- Carries a robot arm's roll drive on the output of its pitch drive. Datum: the point where the two axes cross at right angles.
- Pitch drive: flange face 54 mm inboard, six M4 screws on 40 mm, a 2.5 mm pin 20 mm ahead of the axis. A 10 mm tube stands 3 mm out of that face and centres the bracket. Loose cores leave the tube's 8 mm bore and must turn to the rear.
- Roll drive: its axis runs fore and aft. Mounting face 26.5 mm ahead, 60 mm centring nose, six M3 screws on 70 mm, housing 78 mm across behind that face.
- The arm's yoke turns ahead of a plane 33 mm in front of the datum.
- The torso's covers reach out to 45 mm inboard of the datum. The bracket turns there in a round 90 mm opening about the pitch axis.
- Peak torque 57 N m about either axis.
- Used on left and right arms; 200 a year in all.

Two flange faces at right angles call for an L, milled from one block of 6061-T6, tumbled and anodised.

The front plate is 5.5 mm thick and ends 1 mm short of the turning yoke. The pitch torque twists it. Just beside the corner it is 60 mm high, and the shear is 3 × 57,000 / (60 × 5.5²) = 94 MPa, against about 160 at yield. From there it widens to an 80 mm disc round the drive's nose. A sharp inside corner can nearly double the shear, past yield, so this one has a 1.5 mm radius. At 0.27 of the plate's thickness it adds about a quarter, as on a stepped shaft: 1.25 × 94 = 118 MPa. It clears the roll drive's housing by 0.5 mm.

The side plate is 13 mm thick. That leaves 2 mm to the roll drive's housing and gives the M4 screws 8 mm of grip under sunk heads. At 4 kN each they hold 6 × 4,000 × 0.12 × 0.020 = 58 N m, just above the peak.

A 7 mm slot runs from the centre hole to the rear edge for the cores. Top and bottom are alike, so one bracket serves both arms.

The part in build123d (millimetres):

```python
"""Shoulder bracket."""

import math
from collections import namedtuple
from build123d import *

X = Vector(1, 0, 0)
Y = Vector(0, 1, 0)
Z = Vector(0, 0, 1)
Thread = namedtuple("Thread", "pitch clear head sink key")  # ISO 4762 heads, ISO 273 holes
METRIC = {2: Thread(0.4, 2.4, 3.8, 4.4, 1.5), 3: Thread(0.5, 3.4, 5.5, 6.2, 2.5), 4: Thread(0.7, 4.5, 7, 7.5, 3),
          5: Thread(0.8, 5.5, 8.5, 9, 4), 6: Thread(1, 6.6, 10, 11, 5), 8: Thread(1.25, 9, 13, 14, 6)}
PRESS = 0.02
SLIP = 0.05
Driver = namedtuple("Driver", "name d socket_y socket window plug_d plug_h lead_r lead_spread lead_hole leads")
LARGE = Driver("Large", 76, 23, (13.6, 6.6), 16.5, 19, 7, 33, 21, 7.5, 2)
SMALL = Driver("Small", 45, 15, (10.4, 5), 13, 15, 6, 19, 22, 4.4, 1)
Stack = namedtuple("Stack", "name face bearing socket gear motor shield tie tie_length dowel dowel_length key key_length driver")
LONG = Stack("Large", 8, 9.5, 12.5, 17.5, 30.5, 50, 5, 14, 6, 16, 5, 12, LARGE)
SHORT = Stack("Small", 6.5, 8, 9, 13, 26, 41.5, 3, 10, 3, 12, 4, 8, SMALL)
Drive = namedtuple("Drive", "name stack d bore race ring stator gap mount mount_m mount_n out out_m tie_circle tie_n cup", defaults=[None])
HIP = Drive("Hip", LONG, 130, 90, 106, 110, 116, 86, 118, 4, 8, 76, 5, 70, 12)
LIMB = Drive("Limb", SHORT, 78, 50, 61, 64, 66, 48, 70, 3, 6, 40, 4, 31, 12)
TUBE_D = 10
DOWEL_D = 2.5
SHOULDER_AT = Plane((-54, 0, 0), Y, X)
RAISE_AT = Plane((0, -33, 0), X, -Y)
TOP_T = 13
CORNER_R = 1.5  # between the two plates; the roll drive's housing is 2 from the side plate
CUT = Mode.SUBTRACT


def polar(radius, degrees):
    return radius * math.cos(math.radians(degrees)), radius * math.sin(math.radians(degrees))


def circle_of(d, count, start=None):
    """Points evenly spaced on a circle; by default they straddle the X axis."""
    return [polar(d / 2, (180 / count if start is None else start) + 360 * k / count) for k in range(count)]


def pair(value, middle=0):
    return middle - value, middle + value


def disc(d, u=0, v=0):
    return Face(Wire.make_circle(d / 2, Plane((u, v, 0))))


def outline(*corners):
    """A polygon through (u, v) or (u, v, corner radius)."""
    points, runs = [Vector(*c[:2]) for c in corners], []
    for k, (corner, p) in enumerate(zip(corners, points)):
        if len(corner) < 3 or not corner[2]:
            runs.append([p])
            continue
        a, b = (points[k - 1] - p).normalized(), (points[(k + 1) % len(points)] - p).normalized()
        half, r = math.acos(a.dot(b)) / 2, corner[2]
        runs.append([p + a * (r / math.tan(half)), p + (a + b).normalized() * (r / math.sin(half) - r), p + b * (r / math.tan(half))])
    return closed(runs)


def tangent(a, b):
    """The angle of the outward normal of a belt that runs from one circle (u, v, radius) to the next."""
    span = Vector(*b[:2]) - Vector(*a[:2])
    return math.degrees(math.atan2(span.Y, span.X) - math.acos((a[2] - b[2]) / span.length))


def lobes(*circles):
    """The outline of a belt laid anticlockwise round circles (u, v, radius); a negative radius is a hollow."""
    normals, runs = list(map(tangent, circles, circles[1:] + circles[:1])), []
    for k, (u, v, r) in enumerate(circles):
        sweep = (normals[k] - normals[k - 1]) % 360 - 360 * (r < 0)
        runs.append([Vector(u, v) + Vector(*polar(r, normals[k - 1] + sweep * t)) for t in (0, 0.5, 1)])
    return closed(runs)


def closed(runs):
    """A face from corners (one point) and arcs (three points), joined by lines."""
    edges = []
    for run, following in zip(runs, runs[1:] + runs[:1]):
        if len(run) == 3:
            edges.append(Edge.make_three_point_arc(*run))
        if (following[0] - run[-1]).length > 1e-6:
            edges.append(Edge.make_line(run[-1], following[0]))
    return Face(Wire(edges))


def box(u0, u1, v0, v1, r=0):
    return outline((u0, v0, r), (u1, v0, r), (u1, v1, r), (u0, v1, r))


def sketch_plane(axis, at):
    """Sketches across X are (y, z), across Y (x, z), across Z (x, y); a Plane stands for itself."""
    if isinstance(axis, Plane):
        return axis.offset(at), axis.z_dir
    return (Plane.YZ.offset(at) if axis == X else Plane.XZ.offset(-at) if axis == Y else Plane.XY.offset(at)), axis


def pad(axis, sketches, start, end, mode=Mode.ADD):
    """Extrudes one sketch or several along the axis, from start to end."""
    plane, way = sketch_plane(axis, min(start, end))
    extrude([plane * s for s in (sketches if isinstance(sketches, list) else [sketches])], abs(end - start), dir=way, mode=mode)


def pocket(axis, sketches, start, end):
    pad(axis, sketches, start, end, CUT)


def holes(axis, points, d, start, end):
    pocket(axis, [disc(d, *p) for p in points], start, end)


def sunk_holes(axis, points, m, under, top, depth=None):
    """Clearance holes for cap screws, counterbored from the face at top."""
    holes(axis, points, METRIC[m].clear, under, top)
    holes(axis, points, METRIC[m].sink, top - math.copysign(depth or m, top - under), top)


def parting(drive):
    """Where the two rings of the output bearing part."""
    return (drive.bore + drive.race) / 2


def pilot(drive):
    return parting(drive) + 4.5


def mount_screws(drive):
    return circle_of(drive.mount, drive.mount_n)


def output_screws(drive):
    return circle_of(drive.out, 6)


def dowel_at(drive):
    return -drive.out / 2, 0


LINK_DOWELS = [polar(HIP.out / 2, angle) for angle in pair(60)]


def on_output(drive, at, thick, sink=None, either_side=False):
    """Pilot bore, dowel holes and screw holes of a link on a drive's output flange."""
    holes(at, [(0, 0)], TUBE_D + SLIP, 0, thick)
    if drive == HIP:
        holes(at, LINK_DOWELS, drive.stack.dowel + PRESS, 0, thick)
    holes(at, circle_of(drive.out, 2, 0) if either_side else [dowel_at(drive)], DOWEL_D + SLIP, 0, min(thick, 9))
    if sink:
        sunk_holes(at, output_screws(drive), drive.out_m, 0, thick, sink)
    else:
        holes(at, output_screws(drive), METRIC[drive.out_m].clear, 0, thick)


def on_nose(drive, at, cup=0):
    """Pilot bore and counterbored holes of a plate on a drive's mounting face, and a cup round its housing."""
    face = -drive.stack.face
    holes(at, [(0, 0)], pilot(drive), face, -1)
    sunk_holes(at, mount_screws(drive), drive.mount_m, face, -1)
    if cup:
        holes(at, [(0, 0)], drive.d + 0.4, face, face - cup)


x, y = SHOULDER_AT.origin.X, RAISE_AT.origin.Y
with BuildPart() as piece:
    pad(Y, lobes((0, 0, 40), (x + 1, 26, 1), (x + 1, -26, 1)), y + 1, y + SHORT.face)
    pad(X, closed([[Vector(y + 1, -27)], [Vector(0, -27), Vector(27, 0), Vector(0, 27)], [Vector(y + 1, 27)]]), x, x + TOP_T)
    inner, back = x + TOP_T, y + SHORT.face
    pad(Z, outline((inner - 1, back - 1), (inner + 3, back - 1), (inner + 3, back), (inner, back, CORNER_R), (inner, back + 3), (inner - 1, back + 3)), -27, 27)
    on_nose(LIMB, RAISE_AT)
    on_output(LIMB, SHOULDER_AT, TOP_T, 5)
    pocket(X, box(0, 40, -3.5, 3.5), x, x + TOP_T)  # cable way

result = piece.part
```
